Behind the glass of a zoom camera's housing, a disc must hide the inside, stop glare, and hold the wiper's motor. From the lens axis, y up:
- The window, 88 across, lies flat on its front, bonded to it with silicone; both sit in an 88.4 pocket. A seal with an 84 opening presses from behind.
- The lens barrel, 36 across, passes through.
- Wiper shaft: 3 across, at (0, −37.5). Its motor stands behind, with a 4 mm boss 0.8 high and two M1.6 threads 4.5 to either side. An O-ring 3 x 1 must seal the shaft here.
- Two 3 mm steel pins at (±19.5, 20.5), pointing back, steady the camera's front: 10 N in a jolt.
- Sun, and water as far as the wiper's hole in the glass. 100 a year.

One flat disc can do all three jobs if it is thick enough for the pins and the O-ring. I use 3.04 mm 5052, laser cut to 88 mm like the glass, and anodised black against glare.

The lens gets a 37 mm hole, 0.5 mm clear all round. The shaft's hole is 4.6: that leaves 0.8 mm for a 1 mm cord, a squeeze of a fifth. The motor's boss sits in the back of the same hole, and the O-ring lies in front of it. The silicone must close the whole ring round this hole and cover the motor's screws, or water creeps under the glass and past the O-ring through the screws' holes.

The window must lie flat, so the motor's screw heads sink 1.6 mm into 3.4 mm seats. 1.44 mm of metal stays under them, but only 0.5 between seat and shaft hole, so these holes are drilled and not burnt.

The pins' holes are reamed to 2.98 for a press fit. Over 3 mm of depth that holds 10 N easily.

The part in CadQuery (millimetres):

```python
"""Camera mask."""

import cadquery as cq

SIDES = (1, -1)  # left, right
STOUT = 3.04
CLEAR = {1.6: 1.8, 2.5: 2.9, 3: 3.4, 4: 4.5, 5: 5.5, 6: 6.6, 8: 9, 10: 11}  # ISO 273
PIN_PRESS = 0.02
POD_HALF = 90
GASKET = 0.8
WINDOW_D = 88
MASK_Z = POD_HALF + GASKET
SLED_PINS, SLED_PIN = [(s * 19.5, 20.5) for s in SIDES], (3, 24)  # the camera's sled rests in front on two pins of the mask, in grommets
LENS_D = 36
WIPER_AT = (0, -37.5)
WIPER_SEAT = 4.6  # squeezes the shaft's O-ring by a fifth
WIPER_SCREWS = [(WIPER_AT[0] + s * 4.5, WIPER_AT[1]) for s in SIDES]

mask = (
    cq.Workplane("XY", origin=(0, 0, MASK_Z))
    .circle(WINDOW_D / 2)
    .circle(LENS_D / 2 + 0.5)
    .extrude(STOUT)
    .faces(">Z")
    .workplane(origin=(0, 0, 0))
    .pushPoints([WIPER_AT])
    .hole(WIPER_SEAT)
    .pushPoints(WIPER_SCREWS)
    .cboreHole(CLEAR[1.6], 3.4, 1.6)
    .pushPoints(SLED_PINS)
    .hole(SLED_PIN[0] - PIN_PRESS)
)

result = mask
```
